Under each propeller of a pool cleaner, a guard closes the lower half of the pump's seat. x runs along the pump axis from the cleaner's middle; other sizes from that axis, mm.

- It holds up a turning duct, radius 35, from x 90, which runs on an O-ring at x 116 in a seat of radius 35.3. The shell forms the seat's upper half, down to 1 above the axis, up to x 124.
- Shell bosses, facing down, 10 below the axis at x 117, 46 each side; 3.5 screws.
- It stops the duct at ±40°: the duct has a slot 5.4 wide at x 107 and a bore of radius 31.3 there. Hand torque 2 N·m.
- Water must enter between x 68 and 90, but no 12 mm finger.
- Drive lugs reach radius 33.3 up to x 73.5.
- Prongs on the duct reach back from x 90 to 77.5, within radius 34.5, and turn with it. They keep fingers out of the intake's upper half.
- The filter lies 49 below.
- Rinsed and knocked when the cleaner is open. 100,000 a year.

Knocks during rinsing and a grid of thin bars call for a tough plastic, so this is polycarbonate, 2.6 mm thick, injection moulded.

It is a half-round trough of 35.3 mm inner radius from x 65 to 124. Its edges stop 1 mm below the axis, so that the two ears meet the shell's bosses before the edges touch. The ears stand at x 117, almost over the O-ring, where the duct needs its support.

The intake grid has three columns and eight rows. The largest opening is about 5.7 × 8.5 mm, well under the 12 mm finger, between bars of 1.8 mm. The openings widen downward so that the tool draws straight.

A 5 mm peg at x 107 rises to radius 33. It engages the duct's slot but stays 1.7 mm outside the bore, clear of the propeller. At 2 N·m it takes 2,000 / 34 = 59 N, or 3 MPa in shear.

The part in CadQuery (millimetres):

```python
"""Propeller guard, drawn where it sits in the cleaner: z points up, and the pump axis runs along x at z = PUMP_Z."""

import math
import cadquery as cq

CORE_DRAFT = 0.6  # ribs, bosses and bores
SCREW = 3.5  # ISO 7049 tapping screws
CLEAR = {SCREW: 4}
BOTH = (1, -1)
PUMP_Z = 123
BORE_R = 35.3
TUNNEL_X = 124
GUARD_SCREW_X, GUARD_SCREW_Y, GUARD_EAR_Z = 117, 46, 113
DUCT_PEG_X = 107
PEG_D = 5
GUARD_BACK, GUARD_T, GRID_X, GRID_PITCH, GRID_BAR, GRID_COLUMNS, GRID_ROWS = 65, 2.6, 68, 7.5, 1.8, 3, 8


def taper(length, angle):
    return length * math.tan(math.radians(angle))


def block(half_x, half_y, z0, z1, draft, at=(0, 0)):
    """A drafted block that has these sizes at z0 and shrinks toward z1."""
    less = taper(abs(z1 - z0), draft)
    return (
        cq.Workplane("XY", origin=(at[0], at[1], z0))
        .rect(2 * half_x, 2 * half_y)
        .workplane(offset=z1 - z0)
        .rect(2 * (half_x - less), 2 * (half_y - less))
        .loft(ruled=True)
    )


top, outer = PUMP_Z - 1, BORE_R + GUARD_T
part = cq.Workplane("YZ", origin=(GUARD_BACK, 0, PUMP_Z)).circle(outer).extrude(TUNNEL_X - GUARD_BACK)

# ears on short stays
ear = (
    cq.Workplane("YZ", origin=(GUARD_SCREW_X, 0, 0))
    .polyline([
        (outer - 3.5, GUARD_EAR_Z - GUARD_T),
        (GUARD_SCREW_Y + 6, GUARD_EAR_Z - GUARD_T),
        (GUARD_SCREW_Y + 6, GUARD_EAR_Z),
        (outer + 0.3, GUARD_EAR_Z),
        (outer + 0.1, top),
        (outer - 3.5, top),
    ])
    .close()
    .extrude(6, both=True)
)
part = part.union(ear).union(ear.mirror("XZ"))

part = part.intersect(
    block((TUNNEL_X - GUARD_BACK) / 2, 60, top, top - 45, CORE_DRAFT, ((TUNNEL_X + GUARD_BACK) / 2, 0))
)

bore = cq.Workplane("YZ", origin=(GUARD_BACK - 1, 0, PUMP_Z)).circle(BORE_R).extrude(TUNNEL_X - GUARD_BACK + 2)
screw_holes = (
    cq.Workplane("XY", origin=(0, 0, GUARD_EAR_Z))
    .pushPoints([(GUARD_SCREW_X, s * GUARD_SCREW_Y) for s in BOTH])
    .circle(CLEAR[SCREW] / 2)
    .extrude(-GUARD_T)
)
part = part.cut(bore).cut(screw_holes)

peg = cq.Workplane("XY", origin=(DUCT_PEG_X, 0, PUMP_Z - BORE_R - 1)).circle(PEG_D / 2).extrude(3.3)
part = part.union(peg)

# grid
bars = [BORE_R * math.sin(math.radians(-68 + 136 * k / GRID_ROWS)) for k in range(GRID_ROWS + 1)]
for a, b in zip(bars, bars[1:]):
    z = PUMP_Z - math.sqrt(BORE_R**2 - max(a * a, b * b))
    for k in range(GRID_COLUMNS):
        part = part.cut(
            block(
                (GRID_PITCH - GRID_BAR) / 2,
                (b - a - GRID_BAR) / 2,
                z + 1,
                PUMP_Z - outer - 1,
                -CORE_DRAFT,
                (GRID_X + (k + 0.5) * GRID_PITCH, (a + b) / 2),
            )
        )

result = part
```
